This part joins a centrifuge's motor shaft to its removable rotor, centres the rotor and gives its nut a thread. Heights are from the motor's end face.

- Shaft: 10 mm, ending at 25 mm; flat 4.5 mm from the axis, from 3 to 11 mm; 3 mm cross hole at 15 mm, square to the flat.
- A grooved pin, 3 × 35 mm, goes through the cross hole and drives the rotor with both ends. An M5 set screw bears on the flat at 7 mm.
- Rotor hub: 40° tapered bore, 24 mm across at 19 mm, narrowing to an 11.5 mm hole.
- An M10 cap nut seats at 42 mm; its thread is 12 mm deep. A rotor that has missed the drive pin stands 9.6 mm higher, and the nut must not start then.
- 0.6 N m either way, 3,500 rpm; nut tightened to 4 N m.
- Spilled samples and 70% ethanol.
- 2,000 a year.

Everything here is round about one axis, and the rotor runs only as true as the taper runs to the bore. So I turn the part from bar, with bore and taper in one chucking. 303 stainless cuts freely and stands the ethanol.

The body is 24 mm across and starts 2 mm above the motor. It is straight for 17 mm, which holds the set screw and the pin hole, and then tapers for 16 mm at the hub's angle. The bore is 24 mm deep; the shaft fills 23 mm of it, so the shaft never bottoms. The wall beside the bore's end is still over 4 mm.

The M10 stud is one piece with the cone and ends 51 mm above the motor. That leaves the nut 9 mm of thread, six turns. With the rotor standing 9.6 mm high, the stud's end lies 0.6 mm below the washer's top and the nut finds nothing to catch. A 1 mm chamfer starts the thread.

The model, in build123d:

```python
"""Drive cone. z = 0 is its lower end, 2 mm above the motor's end face."""

from math import radians, tan
from build123d import *

ON_FLOOR = (Align.CENTER, Align.CENTER, Align.MIN)
SHAFT_D = 10
CONE_D = 24
CONE_BODY = 17
CONE_L = 16
CONE_ANGLE = 40
STUD_D = 10
CONE_TOP = 49
CONE_BORE, SET_SCREW_Z, DRIVE_PIN_Z, DRIVE_PIN = 24, 5, 13, (3, 35)


def turned(*points, round_at=(), radius=1):
    """A solid of revolution about z, from its (r, z) outline."""
    with BuildPart() as p:
        with BuildSketch(Plane.XZ) as s:
            Polygon(*points)
            if round_at:
                fillet([s.vertices().sort_by_distance(points[k])[0] for k in round_at], radius)
        revolve()
    return p.part


def holes(places, d, plane=Plane.XY, depth=400):
    """Holes from a plane, along its normal."""
    with Locations(plane), Locations(*places):
        Cylinder(d / 2, depth, align=ON_FLOOR, mode=Mode.SUBTRACT)


def taper_r(z):
    """The radius of the rotor's seat, z above its wide end."""
    return CONE_D / 2 - z * tan(radians(CONE_ANGLE / 2))


r, end = STUD_D / 2, CONE_BODY + CONE_L
with BuildPart() as p:
    add(turned((SHAFT_D / 2, 0), (CONE_D / 2 - 0.5, 0), (CONE_D / 2, 0.5), (CONE_D / 2, CONE_BODY), (taper_r(CONE_L), end), (r, end), (r, CONE_TOP - 1), (r - 1, CONE_TOP),
               (0, CONE_TOP), (0, CONE_BORE), (SHAFT_D / 2, CONE_BORE)))
    holes([(0, SET_SCREW_Z)], 5, Plane.YZ)
    holes([(0, DRIVE_PIN_Z)], DRIVE_PIN[0], Plane.YZ.offset(-CONE_D))

result = p.part
```
